- Needed: a cover for the resolver and shaft end at the back of a servo motor, proof against dust and splashes.
- Datum: the motor's flat rear face, with distances rearward from it.
- The face has a 55 mm well, three M3 threads on a 62 mm circle at 30°, 150° and 270°, and a 0.5 mm rubber gasket. A low rim of 70 mm bore surrounds the gasket.
- The resolver is 34 mm across and ends at 11 mm. Its terminals reach 19 mm from the axis at 90°. The turning shaft end, with an M8 nut, reaches 22 mm.
- Three 1.8 mm leads come out sideways at 90°, 7 mm behind the face, in a rubber bush 9 mm wide. The bush needs 0.5 mm of squeeze a side and is already on the leads when the cover goes on.
- A cable sleeve crosses behind on a slant. At about 45° it is 26.3 mm from the face at 22 mm from the axis, 26 mm at 25 mm from the axis, and nearer beyond.
- Quantity: 3,000 a year.

The cover carries no load, so thin walls will do, but it needs a flat seam and a shaped lead outlet. A380 die-cast to size gives both without machining.

- The pot is 50 mm outside with walls of about 2 mm. It ends 26 mm behind the face: 2 mm inside clearance to the shaft end, and just clear of the sleeve outside, where the 3 mm round on the pot's edge makes room.
- A 2.5 mm flange of 69 mm presses the gasket and stays inside the rim. A lip of 54.6 mm centres the cap in the well.
- The lead outlet is a notch, open at the seam, so the cap drops over the bush. It is 8 mm wide with a rounded floor, and its sides open by 3° for the die and for entry.
- The three screw holes are cored with draft from 3.4 mm.
- One side of the flange is cut flat for the gate.

The part in FreeCAD (millimetres):

```python
"""Resolver cap. Heights (z) run forward from the motor's front mounting face: the brief's rear face is at SHIELD_Z = -138, and rearward is -z."""

import FreeCAD as App
import Part
from FreeCAD import Vector
from math import cos, radians, sin, tan

SHORT_DRAFT = 3
CLEAR = {3: 3.4, 4: 4.5, 5: 5.5, 8: 9}
REAR = -134
SHIELD_T = 4
WELL_D = 55
SHIELD_Z = REAR - SHIELD_T
GASKET_T, GASKET_SQUEEZE = 0.5, 0.1
CAP_D, CAP_END, CAP_EDGE = 50, -164, 3
CAP_WALL, CAP_FLANGE_D, CAP_FLANGE_T, CAP_PCD, CAP_LIP, CAP_PLAY = 2, 69, 2.5, 62, 2, 0.4
CAP_Z = SHIELD_Z - GASKET_T + GASKET_SQUEEZE
CAP_GATE_X = 34  # a flat for the gate
NOTCH_W = 8
NOTCH_Z = -145


def polar(radius, angle):
    return radius * cos(radians(angle)), radius * sin(radians(angle))


def circle_of(pcd, count, first=0):
    return [polar(pcd / 2, first + k * 360 / count) for k in range(count)]


def lean(height, angle):
    return height * tan(radians(angle))


CAP_HOLES = circle_of(CAP_PCD, 3, 30)


def outline(points):
    """A face in the XZ plane through (x, z) or (x, z, corner radius)."""
    corners = [Vector(p[0], 0, p[1]) for p in points]
    count = len(points)
    bends = []
    for k, corner in enumerate(corners):
        if len(points[k]) == 2:
            bends.append((corner,))
            continue
        radius = points[k][2]
        back = (corners[k - 1] - corner).normalize()
        ahead = (corners[(k + 1) % count] - corner).normalize()
        half = back.getAngle(ahead) / 2
        reach = radius / tan(half)
        middle = corner + (back + ahead).normalize() * (radius / sin(half) - radius)
        bends.append((corner + back * reach, middle, corner + ahead * reach))
    edges = []
    for k, bend in enumerate(bends):
        if len(bend) == 3:
            edges.append(Part.Arc(*bend).toShape())
        edges.append(Part.LineSegment(bend[-1], bends[(k + 1) % count][0]).toShape())
    return Part.Face(Part.Wire(edges))


def turned(points):
    """A solid of revolution about Z through (radius, height)."""
    return outline(points).revolve(Vector(0, 0, 0), Vector(0, 0, 1), 360)


def notch_section(top):
    """The cap's lead notch, about the middle of the leads."""
    half, high = NOTCH_W / 2, top - NOTCH_Z
    mouth = half + lean(high + half, SHORT_DRAFT)
    return outline([(-mouth, high), (-half, -half, half - 0.3), (half, -half, half - 0.3), (mouth, high)])


def cap_skin():
    """The outside of the casting; the die parts at the flange's seat."""
    under, lip = CAP_Z - CAP_FLANGE_T, (WELL_D - CAP_PLAY) / 2
    skin = turned([(0, CAP_END), (CAP_D / 2 - lean(under - CAP_END, 1), CAP_END, CAP_EDGE), (CAP_D / 2, under, 1.5), (CAP_FLANGE_D / 2 - 0.06, under, 0.8),
                   (CAP_FLANGE_D / 2, CAP_Z), (lip, CAP_Z, 0.6), (lip - 0.2, CAP_Z + CAP_LIP), (0, CAP_Z + CAP_LIP)])
    reach, beyond = 2 * CAP_FLANGE_T, CAP_FLANGE_D / 2 + 2
    gate = outline([(CAP_GATE_X - lean(reach, 1), CAP_Z - reach), (beyond, CAP_Z - reach),
                    (beyond, CAP_Z + reach), (CAP_GATE_X + lean(reach, 1), CAP_Z + reach)])
    gate.translate(Vector(0, -CAP_D / 2, 0))
    return skin.cut(gate.extrude(Vector(0, CAP_D, 0)))


def cap_room():
    """The inside of the casting, with the lead notch and the screw holes."""
    top, floor, inside, under = CAP_Z + CAP_LIP, CAP_END + CAP_WALL, CAP_D / 2 - CAP_WALL, CAP_Z - CAP_FLANGE_T
    room = turned([(0, top), (inside + 2.4, top), (inside + 2.2, CAP_Z), (inside + 0.2, under), (inside - 0.6, floor, CAP_EDGE - 1.5), (0, floor)])
    notch = notch_section(top).translated(Vector(0, 0, NOTCH_Z)).extrude(Vector(0, CAP_FLANGE_D / 2 + 1, 0))
    holes = [Part.makeCone(CLEAR[3] / 2, CLEAR[3] / 2 + lean(CAP_FLANGE_T, SHORT_DRAFT), CAP_FLANGE_T, Vector(x, y, under))
             for x, y in CAP_HOLES]
    return room.multiFuse([notch] + holes).removeSplitter()


result = cap_skin().cut(cap_room()).removeSplitter()
Part.show(result)
```
